An encoder's body rides on a motor shaft and must be kept from turning, yet be free to follow the shaft's run-out and 0.25 mm of movement along the axis. This piece ties it to the frame. The frame offers two M3 threads at radius 30.5 mm, at 0 and 180 degrees. The encoder offers two M2.5 threads at radius 20 mm, at 90 and 270 degrees, and the two sets of seats face each other in nearly the same plane. A 14 mm hub turns in the middle, and the round cavity has a radius of 35.5 mm. Any twist here is a position error. It runs at up to about 120 °C; 10,000 are needed a year.

The arm has to be stiff in one direction and soft in the others, which a flat spring does without joints or play. It is blanked from hard 301 stainless strip, 0.3 mm thick.

Each of the four screw eyes, 7 mm wide, sits in the middle of a cross beam 26 mm long and 1 mm wide. The beams run across the radius. Twist loads them along their length, where they are stiff. Run-out along one axis bends the frame's pair, and along the other the encoder's pair.

For axial movement, each half beam is 9.5 mm long and gives 12EI/L³ = 6 N/mm. The two pairs in series come to about 12 N/mm, so 0.25 mm of movement loads the encoder with only 3 N.

An 18 mm hole clears the turning hub by 2 mm all round. The corners lie within 34.7 mm of the axis, inside the cavity.

The model, in CadQuery:

```python
"""Torque arm. Each screw eye sits on a slender cross beam: stiff in twist, it gives with the shaft's run-out and growth."""

import cadquery as cq

CLEARANCE = {2.5: 2.9, 3: 3.4, 4: 4.5}
ARM_T = 0.3
ARM_BORE = 18
ARM_SCREW_R = 30.5
ARM_W, ARM_EYE, ARM_BEAM_L, ARM_BEAM_W, ARM_SLOT_W = 31, 7, 26, 1, 5
ENCODER_SCREW_R = 20


def plate(length, width):
    return cq.Workplane("XY").rect(length, width).extrude(ARM_T)


def beam_slot(r):
    """The slot behind a cross beam, narrowed by the screw eye at (r, 0)."""
    outer = r - ARM_BEAM_W / 2
    depth = (ARM_EYE - ARM_BEAM_W) / 2
    return (
        plate(ARM_SLOT_W, ARM_BEAM_L)
        .translate((outer - ARM_SLOT_W / 2, 0, 0))
        .cut(plate(depth, ARM_EYE).translate((outer - depth / 2, 0, 0)))
        .edges("|Z").edges(">>X[1]").fillet(1)
        .edges("|Z").edges("<X or >X").fillet(0.5)
    )


# the cross of beams, then the eyes that stand out from it
arm = (
    plate(2 * ARM_SCREW_R + ARM_BEAM_W, ARM_W)
    .union(plate(ARM_W, 2 * ENCODER_SCREW_R + ARM_BEAM_W))
    .edges("|Z").fillet(1)
    .union(plate(2 * ARM_SCREW_R + ARM_EYE, ARM_EYE).edges("|Z").fillet(1))
    .union(plate(ARM_EYE, 2 * ENCODER_SCREW_R + ARM_EYE).edges("|Z").fillet(1))
)

# the corners where the eyes meet the beams
x, y, w = ARM_SCREW_R + ARM_BEAM_W, ENCODER_SCREW_R + ARM_BEAM_W, ARM_EYE / 2 + 0.5
eye_roots = cq.selectors.BoxSelector((-x, -w, -1), (x, w, 1)) + cq.selectors.BoxSelector((-w, -y, -1), (w, y, 1))
arm = arm.edges("|Z").edges(eye_roots).fillet(0.5)

for angle, r in zip(range(0, 360, 90), 2 * (ARM_SCREW_R, ENCODER_SCREW_R)):
    arm = arm.cut(beam_slot(r).rotate((0, 0, 0), (0, 0, 1), angle))

result = (
    arm.faces(">Z").workplane(origin=(0, 0, 0))
    .hole(ARM_BORE)
    .pushPoints([(ARM_SCREW_R, 0), (-ARM_SCREW_R, 0)])
    .hole(CLEARANCE[3])
    .pushPoints([(0, ENCODER_SCREW_R), (0, -ENCODER_SCREW_R)])
    .hole(CLEARANCE[2.5])
)
```
